Each stator slot of our 400 V motor needs insulation between the copper and the steel. The core is 148 mm long with 36 slots. Measured from the core's axis, a slot starts at 49.8 mm radius, 4.4 mm wide. It widens between straight flanks to a round bottom of 3.5 mm radius centred at 64.5. It opens to the bore through a 2.6 mm mouth, so a 0.9 mm lip remains on each side.

Coils are pulled in through the mouth, and a wedge then closes the slot behind the lips. The coil ends start to spread 4 mm beyond the core. Insulation is class F, 155 °C, with a test of 1,800 V to the core. Every tenth of a millimetre you use is copper lost. We need 1.08 million a year.

Class F heat, sharp steel edges and coils dragged past them point to aramid paper. At 0.25 mm the 1,800 V test puts 7.2 kV/mm across it, which aramid paper withstands, and each flank gives up only a quarter of a millimetre.

The liner is a U that follows the flanks and the round bottom and stays open toward the bore, so the coils can enter. Its legs end under the lips, which keep them from riding out, and the wedge closes the gap between them.

It is 154 mm long. The 3 mm standing out at each end keeps the wires off the core's edge, yet stops short of where the coils begin to spread. Strips are cut on a steel-rule die and folded hot over a mandrel, so the U keeps its shape when it is pushed in.

CAD program (CadQuery, mm):

```python
"""Slot liner."""

from math import cos, pi, sin, tan
import cadquery as cq

CORE_L = 148
STATOR_SLOTS = 36
STATOR_TOOTH = 4.3
SLOT_START = 49.8
SLOT_ROUND = 64.5
LINER_T = 0.25
LINER_L = CORE_L + 6


def slot_flank(at, count=STATOR_SLOTS, tooth=STATOR_TOOTH):
    """Half the width of a slot between parallel teeth."""
    return at * tan(pi / count) - tooth / 2 / cos(pi / count)


def slot(start, inset=0):
    """A round-ended stator slot."""
    a, centre = pi / STATOR_SLOTS, SLOT_ROUND
    r = centre * sin(a) - STATOR_TOOTH / 2 - inset
    u, v, w = centre - r * sin(a), r * cos(a), slot_flank(start, tooth=STATOR_TOOTH + 2 * inset)
    return (
        cq.Workplane("YZ")
        .moveTo(start, -w)
        .lineTo(u, -v)
        .threePointArc((centre + r, 0), (u, v))
        .lineTo(start, w)
        .close()
    )


result = (
    slot(SLOT_START)
    .extrude(LINER_L / 2, both=True)
    .cut(slot(SLOT_START - 1, LINER_T).extrude(LINER_L / 2, both=True))
)
```
